- This shaft drives the legs of a walking toy at 80 rpm. 200,000 are needed a year.
- Positions are measured from the toy's middle plane.
- Bearings: plain, 3.1 mm bore, from 10.6 to 14.5 on both sides.
- Cranks: one pressed onto each end. Their hubs begin at 14.8 and bottom on the shaft's ends at 19.5. They must stand half a turn apart without any setting, and take the full torque.
- Gear: runs free on the shaft from −1.8 to +2.4, bore 3.7.
- Spring: 4.0 inside, 5.2 outside, from +2.4 to +8.9. It pushes the gear with 8 N and needs an abutment that turns with the shaft.
- Clutch hub: bore 2.94, from −6.3 to −1.8. It must pass 50 mN·m and find its place along the shaft.
- Worst load: 50 N upward on one paw, 27.5 from the middle, at any turn of the crank. The leg turns on the crank's pin, which circles 2.5 off the shaft's axis, and its plate lies from 21.6 to 24.6. In mid-swing the paw is 31 ahead of the crank's pin and 35.5 below it. A fixed pin, 18 from the shaft's axis up a line that leans 20° forward, keeps the leg from tipping; it sits in a slot of the leg that points at the crank's pin.

The paw load sets the diameter. At 14.6 mm from the middle, where the flat for the crank begins, it makes 50 × 12.9 = 645 N·mm upward. It also tips the leg. That is worst with the crank's pin ahead of the shaft and a little above it: the fixed pin is then 16.7 mm from the crank's pin, the slot leans 13° forward and the paw is 35 mm ahead. The fixed pin holds the leg with 50 × 35 / 16.7 = 105 N, square to the slot: 102 N forward and 24 N down, 8.5 mm outside that section. This leaves 645 − 200 = 445 N·mm upward and adds 870 N·mm forward, together about 980 N·mm. A 3 mm shaft with a flat has a section modulus of about 2.0 mm³ there, so it sees about 490 MPa. Drawn low-carbon wire yields near 400, so it would bend. The shaft must be headed from boron steel instead, then hardened and tempered to class 8.8, which yields at 640; that margin of 1.3 still needs a test.

Every step can be formed without cutting. I start from 3.6 mm wire, which stays as the gear's seat, extrude both ends to 3 mm and upset a collar of 5.4 × 1 mm at +8.9 for the spring. At this volume cold heading beats turning on time and scrap.

The step from 3 to 3.6 mm at −1.8 is the stop for the clutch hub, and a knurl under the hub carries its torque. Each end has a flat 1 mm from the axis, on opposite sides, so the cranks can only go on half a turn apart. The ends are chamfered by 0.2 mm to start the presses.

CAD program (CadQuery, mm):

```python
"""Crankshaft."""

import cadquery as cq

SHAFT_CHAMFER = 0.2
END_PLAY = 0.2
WALK_WHEEL = (-1.8, 1.2)
CRANKSHAFT_D = 3
CRANKSHAFT_L = 39
CRANK_FLAT = 1
GEAR_SEAT_D, GEAR_HUB, COLLAR = 3.6, (6, 2.4), (5.4, 1)  # the walk gear turns on its seat; (diameter, end) of its hub; (diameter, length) of the spring's collar
CLUTCH_SPRING = dict(wire=0.6, outer=5.2, active_coils=4, free_length=9, fitted_length=6.5)
COLLAR_Y = GEAR_HUB[1] + CLUTCH_SPRING["fitted_length"]
DISC_HUB_Y = 14.8


def shaft_profile(length, d, *steps):
    """The half section (r, z) of a shaft with chamfered ends; steps: (z, diameter from there on)."""
    r, c, end = d / 2, SHAFT_CHAMFER, length / 2
    corners = [corner for (_, before), (z, after) in zip(((0, d), *steps), steps) for corner in ((before / 2, z), (after / 2, z))]
    return [(0, -end), (r - c, -end), (r, c - end), *corners, (r, end - c), (r - c, end), (0, end)]


CRANKSHAFT = shaft_profile(CRANKSHAFT_L, CRANKSHAFT_D, (WALK_WHEEL[0], GEAR_SEAT_D), (COLLAR_Y, COLLAR[0]), (COLLAR_Y + COLLAR[1], CRANKSHAFT_D))

# knurled under the clutch hub
shaft = cq.Workplane("XZ").polyline(CRANKSHAFT).close().revolve(360, (0, 0, 0), (0, 1, 0))
for side in (1, -1):
    flat = cq.Workplane("XY").box(2, CRANKSHAFT_D, CRANKSHAFT_L - 2 * DISC_HUB_Y + 2 * END_PLAY)
    shaft = shaft.cut(flat.translate((side * (CRANK_FLAT + 1), 0, side * CRANKSHAFT_L / 2)))

result = shaft
```
